The lead of a small servo leaves through its end wall and must survive a 20 N tug and constant bending. Measure from the wall's outer face, x outward, and from the lead's axis, z up.

The lead is three cores side by side, each 1.2 mm across, and is bonded into your part. The wall is 0.8 mm thick with a window 4.2 mm wide and 2.5 mm high, centred on the lead. The case splits at z = 0.7, so your part is laid in before the cover closes. Behind the wall is a pocket 5.5 mm wide, from z = −2.8 to 0.7; the circuit board begins 2.55 mm in from the outer face. Keep dust out of the window. 20,000 a year.

Bending and sealing both ask for something soft, so this is TPU, injection moulded with a side core for the lead's way.

The tug is taken by a flange behind the wall, 5.4 mm wide and 1.2 mm thick. It bears below the window and on both sides of it, on about 10 mm², so 20 N gives 2 MPa. It fills the pocket's height to within 0.1 mm and so cannot tip out. It ends 0.55 mm short of the board.

The neck is 0.3 mm larger than the window both ways, and the closing case squeezes it tight against dust. Outside, a 6 x 4 mm collar covers the window.

From the collar a boot tapers over 4.8 mm, from 5.2 to 4.3 mm wide and from 3.8 to 2.2 mm high at its crown, so the lead bends gradually and not at one edge.

The way through is 3.5 x 1.1 mm, 0.1 mm under the lead, and grips it while the bond sets.

The model, in build123d:

```python
"""Strain relief. Along -x from the case's end wall, about the lead's axis."""

from build123d import *

LOWER_SEAM = 4.4
WALL = 0.8
RELIEF_Z, COLLAR, COLLAR_L, BOOT_ROOT, BOOT_TIP, RELIEF_L, RELIEF_R = 3.7, (6.0, 4.0), 2.0, (5.2, 3.5), (4.3, 1.9), 6.8, 0.4
BOOT_LEDGE, BOOT_CROWN = 0.5, 0.15  # the boot's broad faces rise between two narrow ledges
NOTCH, KEEPER_W, KEEPER_Z, KEEPER_L = (4.2, 2.5), 5.4, 1.0, 1.2  # a flange behind the wall, below and on both sides of the notch
NECK_SQUEEZE, LEAD_GRIP = 0.3, 0.1  # the case squeezes the neck, and the relief is stretched over the lead
CORE_D = 1.2


def lead_way():
    with BuildSketch(mode=Mode.PRIVATE) as way:
        SlotOverall(3 * CORE_D - LEAD_GRIP, CORE_D - LEAD_GRIP)
    return way.sketch


across = lambda x: Plane.YZ.offset(x)
with BuildPart() as relief:
    with BuildSketch(across(0)):
        RectangleRounded(*COLLAR, RELIEF_R)
    extrude(amount=-COLLAR_L)
    for narrower, higher in ((0, 0), (2 * BOOT_LEDGE, 2 * BOOT_CROWN)):
        for x, (width, height) in ((-COLLAR_L, BOOT_ROOT), (-RELIEF_L, BOOT_TIP)):
            with BuildSketch(across(x)):
                RectangleRounded(width - narrower, height + higher, RELIEF_R)
        loft()
    with BuildSketch(across(0)):
        Rectangle(NOTCH[0] + NECK_SQUEEZE, NOTCH[1] + NECK_SQUEEZE)
    extrude(amount=WALL)
    # The flange takes the pull on the lead; it stands between the cover's floor and the middle case, and so cannot tip out
    with BuildSketch(across(WALL)):
        with Locations((0, KEEPER_Z - RELIEF_Z)):
            Rectangle(KEEPER_W, LOWER_SEAM - KEEPER_Z, align=(Align.CENTER, Align.MIN))
        Rectangle(3 * CORE_D - LEAD_GRIP, COLLAR[1], align=(Align.CENTER, Align.MIN), mode=Mode.SUBTRACT)
    extrude(amount=KEEPER_L)
    extrude(across(-RELIEF_L) * lead_way(), 2 * RELIEF_L, mode=Mode.SUBTRACT)

result = relief.part
```
